On a powered hand orthosis, this part holds the little finger's first bone and swings with it. Datum: the knuckle; x to the fingertip, y outwards, z out of the back; angles from z; mm.

- Finger: radius 7.2, axis at z = 3.
- Guide: a fixed fin 4.6 thick, up to radius 31.8 and x = 24.5, on a block from x = -14 to 12 whose top is z = 17. From the straight finger, as drawn, the part swings 70° towards the palm. Two M2 axles at radius 25.5, -39° and -19°, carry paired bearings 4.6 wide in all; only their inner rings may be clamped.
- Next joint: x = 33, z = 3. The next shell's link lies at y = 9.5, on a 3 mm shoulder screw with its 5 mm head towards the skin. It bends 80° and must not bend backwards.
- An elastic strip, 5 × 1, passes over the knuckle and lies at z = 11.8 along the finger; its tension is set here.
- A cord from (-31.8, 0, 17.5) lifts the finger with up to 13 N.
- A cord guide hangs on thread under x = 17.

The arch has to straddle the fin, hold the finger and carry the strip, and a single piece of sintered PA12 saves joints between them. It is printed on its side, so that cheeks and hinge ear lie within the layers.

Two cheeks, 1.6 mm thick and 5.2 mm apart, clear the fin by 0.3 mm a side. Raised lands of 3.4 mm diameter touch only the bearings' inner rings. The roof between them has an outer radius of 35.2 mm. The cheeks stand 1.5 mm above it, so the 1 mm strip can't slip off. A 2.4 mm bar at the foot turns the strip down on to the finger. At the tail, one M2 screw in an insert clamps both strip and lifting cord.

The shell has a 1.3 mm wall and ends 1 mm short of the joint, so as not to pinch; only the hinge ear and a small stop on top go further. The 2 mm ear sinks the screw's head clear of the skin.

The model, in CadQuery:

```python
"""Little arch."""

import math
import cadquery as cq

PLAY = 0.3  # a side, between sintered pieces that slide on each other
INSERT_LENGTH = {2: 3, 3: 5}

FIRST = 33  # length of the first bone
RADIUS = 7.2  # inside the shells
FOOT = 28  # where the arch stands on the first shell
CORD_HOLE = 1.5
HANGER_ANGLES = (-50, 100)
SLIDE_Z = (11.4, 17)
TRACK_R = 25.5
ROLLER_W = 2.3
ROLLER_LAND = 3.4
ROLLER_ANGLES = (-39, -19)  # 9 mm apart for the bearings' load
ARCH_W, ARCH_ROOM, RIM_R, ROOF_IN, ROOF_R, ARCH_UNDER = 8.4, 5.2, 36.7, 32.2, 35.2, 21.5
RIM_ANGLES, ROOF_ANGLES, TAIL_LENGTH, TAIL_SCREW, ARCH_BLEND = (-48, 44), (-46, 39), 6.5, 3.4, 3.4
NOSE_R = 4
BAND_W = 5
BAND_THICK = 1
BAND_BAR_R = 1.2
SHELL, SHELL_START, SHELL_ANGLES, AXIS_RISE, LAND = 1.3, 17, (-62, 112), 3, 0.3
SHELL_GAP, STOP_GAP, STOP_H = 1, 0.1, 1  # the shells end short of each joint, so as not to pinch; only the stops over them meet
EAR_R = 4.3
EAR_THICK = 2
EAR_FREE = 4.8  # from the middle joint; behind that, the arch's ear is one with its shell
PIVOT_HEAD = (5, 0.8)
PIVOT_SHOULDER = (3, 1.4)
WIDE_BAND_BACK = 16


def polar(radius, angle):
    """A point at an angle from the upright."""
    return cq.Vector(radius * math.sin(math.radians(angle)), radius * math.cos(math.radians(angle)))


def block(x, y, z):
    """A box between two values of x, y and z."""
    return (
        cq.Workplane("XY")
        .box(x[1] - x[0], y[1] - y[0], z[1] - z[0], centered=False)
        .translate((x[0], y[0], z[0]))
    )


def about(size):
    return (-size / 2, size / 2)


def round_x(d, x, y=0, z=0):
    return cq.Workplane("YZ", origin=(min(x), y, z)).circle(d / 2).extrude(abs(x[1] - x[0]))


def round_y(d, x, y, z=0):
    return cq.Workplane("XZ", origin=(x, max(y), z)).circle(d / 2).extrude(abs(y[1] - y[0]))


top = AXIS_RISE + RADIUS + SHELL + LAND  # the flat that the elastic strip lies on
ahead = polar(1, ROOF_ANGLES[1] + 90)
nose = polar(ROOF_R, ROOF_ANGLES[1]) + ahead * 3.2
foot = cq.Vector(FOOT, top)
slope = (foot - nose).normalized()
bar_r = BAND_BAR_R + BAND_THICK
bar = foot + cq.Vector(-bar_r * slope.y / (1 + slope.x), bar_r)
tail_end = polar(ROOF_R, ROOF_ANGLES[0]) + polar(TAIL_LENGTH, ROOF_ANGLES[0] - 90)
tail = [tail_end, tail_end - polar(INSERT_LENGTH[2], ROOF_ANGLES[0])]
sill, joint = SLIDE_Z[1] + 0.5, FIRST - SHELL_GAP
leg = min(FOOT - 8, 21)

rim = [polar(RIM_R, a) for a in (RIM_ANGLES[0], 0, RIM_ANGLES[1])]
cheek = (
    cq.Workplane("XZ", origin=(0, ARCH_W / 2, 0))
    .moveTo(rim[0].x, rim[0].y)
    .threePointArc(rim[1], rim[2])
    .polyline(
        [
            nose + cq.Vector(3.2, -0.8),
            bar + cq.Vector(1.2, 1.8),
            bar + cq.Vector(2.2, 0),
            (bar.x + 2.2, top - 2),
            (leg, top - 2),
            (leg, 16),
        ],
        includeCurrent=True,
    )
    .spline(
        [(leg - 3, 21), (9, 23.5), polar(ARCH_UNDER + 0.5, -8), (-14, sill)],
        tangents=[(0, 1), (-1, -0.8)],
        includeCurrent=True,
    )
    .lineTo(tail[0].x + 4, sill)
    .lineTo(tail[0].x + 1, sill + 2.2)
    .close()
    .extrude((ARCH_W - ARCH_ROOM) / 2)
)

nose_cut = NOSE_R * math.tan(ahead.getAngle(slope) / 2)
roof = (
    cq.Workplane("XZ")
    .polyline([tail[0], polar(ROOF_R, ROOF_ANGLES[0])])
    .threePointArc(polar(ROOF_R, sum(ROOF_ANGLES) / 2), polar(ROOF_R, ROOF_ANGLES[1]))
    .polyline([nose - ahead * nose_cut], includeCurrent=True)
    .tangentArcPoint(nose + slope * nose_cut, relative=False)
    .polyline(
        [
            foot,
            foot + cq.Vector(0, -1.5),
            foot + cq.Vector(-1.8, -1.5),
            nose + cq.Vector(-1.8, -1.6),
            polar(ROOF_IN, ROOF_ANGLES[1]),
        ],
        includeCurrent=True,
    )
    .threePointArc(polar(ROOF_IN, 0), polar(ROOF_IN, ROOF_ANGLES[0] - 5))
    .lineTo(tail[1].x, tail[1].y)
    .close()
    .extrude(ARCH_W / 2 - 0.3, both=True)
)

# part of a ring, between two angles from the upright
start, end = SHELL_ANGLES
inner, outer = RADIUS / 2, RADIUS + SHELL
ring_start, ring_end = polar(inner, start), polar(outer, end)
part = (
    cq.Workplane("YZ", origin=(SHELL_START, 0, AXIS_RISE))
    .moveTo(ring_start.x, ring_start.y)
    .threePointArc(polar(inner, (start + end) / 2), polar(inner, end))
    .lineTo(ring_end.x, ring_end.y)
    .threePointArc(polar(outer, (start + end) / 2), polar(outer, start))
    .close()
    .extrude(joint - SHELL_START)
)
part = (
    part.cut(block((FIRST - EAR_FREE, FIRST), (0, 2 * RADIUS), (-RADIUS, AXIS_RISE + EAR_R)))
    .cut(block((FIRST - EAR_FREE, FIRST), (0.6 * RADIUS, 2 * RADIUS), (0, top)))
    .union(block((FOOT - 1, joint), about(ARCH_W + 0.6), (AXIS_RISE, top)))
    # keeps the joint from being bent backwards
    .union(block((joint, FIRST - STOP_GAP), about(BAND_W + 1.4), (top - STOP_H, top)))
    .union(cheek)
    .union(cheek.translate((0, -(ARCH_W + ARCH_ROOM) / 2, 0)))
)
for s in (-1, 1):  # blends where the cheeks stand on the shell
    part = part.union(round_x(ARCH_BLEND, (leg + 0.5, FOOT + 1), s * (ARCH_W / 2 - 0.2), top - 1.2))
part = (
    part.cut(block((0, FOOT - 2), about(ARCH_ROOM), (0, top + 1)))
    .union(roof)
    .union(round_y(2 * BAND_BAR_R, bar.x, about(ARCH_W - 0.6), bar.y))
    .cut(round_x(2 * RADIUS, (SHELL_START, FIRST), 0, AXIS_RISE))
)

ear = (
    cq.Workplane("XZ", origin=(FIRST - 6.5, RADIUS, AXIS_RISE))
    .slot2D(13 + 2 * EAR_R, 2 * EAR_R)
    .extrude(-EAR_THICK)
)
# for a shoulder screw whose head lies flush on the skin side
part = (
    part.union(ear)
    .cut(round_y(PIVOT_SHOULDER[0] + PLAY, FIRST, (0, RADIUS + EAR_THICK), AXIS_RISE))
    .cut(round_y(PIVOT_HEAD[0] + 2 * PLAY, FIRST, (0, RADIUS + PIVOT_HEAD[1] + 0.2), AXIS_RISE))
)

hanger_x = max(FIRST - WIDE_BAND_BACK, SHELL_START + 2.6)
for angle in HANGER_ANGLES:
    hanger_hole = (
        cq.Workplane("XY")
        .circle(CORD_HOLE / 2)
        .extrude(RADIUS + 2 * EAR_THICK)
        .rotate((0, 0, 0), (1, 0, 0), -angle)
        .translate((hanger_x, 0, AXIS_RISE))
    )
    part = part.cut(hanger_hole)

for angle in ROLLER_ANGLES:
    roller = polar(TRACK_R, angle)
    for s in (-1, 1):
        part = part.union(round_y(ROLLER_LAND, roller.x, (s * ROLLER_W, s * ARCH_ROOM / 2), roller.y))
    part = part.cut(round_y(2.1, roller.x, about(ARCH_W), roller.y))

screw = polar(ROOF_R, ROOF_ANGLES[0]) + polar(TAIL_SCREW, ROOF_ANGLES[0] - 90)
tail_hole = (
    cq.Workplane("XY")
    .cylinder(2 * INSERT_LENGTH[2] + 1, 1.5)
    .rotate((0, 0, 0), (0, 1, 0), ROOF_ANGLES[0])
    .translate((screw.x, 0, screw.y))
)
part = part.cut(tail_hole)

result = part
```
